- Carries the fixed half of an optical encoder on the rear of a servo motor. It must let the whole encoder turn 4 degrees each way for trimming, then clamp.
- Datum: its seat on the motor, on the axis.
- Motor: pilot 12 mm across, 1.5 high; two M2 x 8 screws at (0, ±16.4) that need about 4.5 of thread there.
- Detector board, on top: straight edge at x = 7.6, which must stay true within hundredths. M1.6 x 3 screws at (12.2, ±8) pass 0.8 of board. Eight soldered pins at x = 15.1, pitch 1.27, stand 0.6 below it.
- Two steel dowels, 2.02 x 4, at (6.59, ±5.5), stand 1 proud as the board's stop.
- Lamp holder, on top: M2 screws at (8.66, 13.33) and opposite, reaching 3 down; 1.4 pegs, 1.5 long, at (-9.77, 11.64) and opposite.
- A cover leaves 37.7 mm across.
- 20,000 a year.

The base is a disc with a shaped pocket, so it is die-cast in A380. Both faces and the bore are then machined, because they set the encoder's height and centre.

It is 3.5 mm thick. That gives the dowels 3 mm of hold, the holder's screws 3 mm of thread, and the clamping screws 4.5 mm in the motor. The bore is 12.03 mm, so the base turns on the pilot without wandering.

The clamping screws pass through curved slots, 2.3 mm wide, that swing 4 degrees each way. The dowel holes are reamed to 2.00 mm, and the 0.02 mm of press keeps the pins from creeping out. A pocket 1.5 mm deep clears the soldered pins by 0.9 mm. It stops short of the dowels, so they stand in full thickness. The peg holes are 1.6 mm, loose enough to drop the holder on.

CAD program (CadQuery, mm):

```python
"""Encoder base."""

import math
import cadquery as cq

CAST_DRAFT = 1.5
CORE_DRAFT = 5
STOCK = 0.5
LEAD_IN = 0.3
ENCODER_PILOT_D = 12
CLAMP_R = 16.4
BASE_D = 37.2
BASE_T = 3.5
BASE_BORE, CLAMP_SLOT_W, CLAMP_SWING = ENCODER_PILOT_D + 0.03, 2.3, 4
BASE_POCKET_DEPTH = 1.5
DETECTOR_X = 7.6
DOWEL_Y = 5.5
DOWEL_D = 2
DOWEL_FIT = 0.02  # oversize pins in H7 holes, since nothing else keeps them off the encoder's glass disc, which spins above them
DETECTOR_SCREW = (12.2, 8)
DETECTOR_SCREW_D = 1.6
POST_R = 15.9
POST_ANGLE = 57
POST_SCREW_D = 2
PEG_R = 15.2
PEG_ANGLE = 130
PEG_HOLE_D = 1.6
STRIP_X = 15.1
STRIP_PINS = 8
STRIP_PITCH = 1.27


def polar(radius, angle):
    return radius * math.cos(math.radians(angle)), radius * math.sin(math.radians(angle))


def turned(point, angle):
    c, s = polar(1, angle)
    return point[0] * c - point[1] * s, point[0] * s + point[1] * c


def around(point, count):
    """A point and its copies, evenly spaced about the axis."""
    return [turned(point, 360 * k / count) for k in range(count)]


def lean(height, draft):
    return height * math.tan(math.radians(draft))


def mirrored(half):
    """The corners of an outline that is symmetric about x, from those on +y."""
    return [*[(x, -y) for x, y in half], *half[::-1]]


POSTS = around(polar(POST_R, POST_ANGLE), 2)
PEGS = around(polar(PEG_R, PEG_ANGLE), 2)
DETECTOR_SCREWS = [(DETECTOR_SCREW[0], side * DETECTOR_SCREW[1]) for side in (1, -1)]
DOWELS = [(DETECTOR_X - (DOWEL_D + DOWEL_FIT) / 2, side * DOWEL_Y) for side in (1, -1)]
STRIP = [(STRIP_X, (k - (STRIP_PINS - 1) / 2) * STRIP_PITCH) for k in range(STRIP_PINS)]


def detector_pocket():
    """The pocket under the detector board."""
    near, far, narrow, wide = DETECTOR_X + 0.4, STRIP_X + 1.4, DOWEL_Y - 2, STRIP[-1][1] + 1.4
    half = [(near, narrow), (STRIP_X - 1.8, narrow), (STRIP_X - 1.8, wide), (far, wide)]
    corners = mirrored(half)
    outline = cq.Sketch().polygon([*corners, corners[0]]).vertices().fillet(0.8)
    return (
        cq.Workplane("XY", origin=(0, 0, BASE_T - BASE_POCKET_DEPTH))
        .placeSketch(outline)
        .extrude(BASE_T, taper=-CORE_DRAFT)
        .faces("<Z")
        .edges()
        .fillet(0.6)
    )


def clamp_slot(middle):
    """An arc-shaped slot about the axis, with round ends."""
    inner, outer = CLAMP_R - CLAMP_SLOT_W / 2, CLAMP_R + CLAMP_SLOT_W / 2
    start, end = middle - CLAMP_SWING, middle + CLAMP_SWING
    return (
        cq.Workplane("XY")
        .moveTo(*polar(outer, start))
        .threePointArc(polar(outer, middle), polar(outer, end))
        .tangentArcPoint(polar(inner, end), relative=False)
        .threePointArc(polar(inner, middle), polar(inner, start))
        .tangentArcPoint(polar(outer, start), relative=False)
        .close()
        .extrude(BASE_T)
    )


base = (
    cq.Workplane("XY")
    .circle(BASE_D / 2 - lean(STOCK, 2 * CAST_DRAFT))
    .extrude(BASE_T, taper=2 * CAST_DRAFT)
    .faces(">Z")
    .workplane(origin=(0, 0, BASE_T))
    .hole(BASE_BORE)
    .faces("<Z")
    .edges(cq.selectors.RadiusNthSelector(0))
    .chamfer(LEAD_IN)
    .cut(detector_pocket())
)

# the slots trim the encoder on the running motor, after the glass disc has been set on the motor's shaft
for middle in (90, 270):
    base = base.cut(clamp_slot(middle))

for places, diameter in ((POSTS, POST_SCREW_D), (DETECTOR_SCREWS, DETECTOR_SCREW_D), (PEGS, PEG_HOLE_D), (DOWELS, DOWEL_D)):
    base = base.faces(">Z").workplane(origin=(0, 0, BASE_T)).pushPoints(places).hole(diameter)

result = base
```
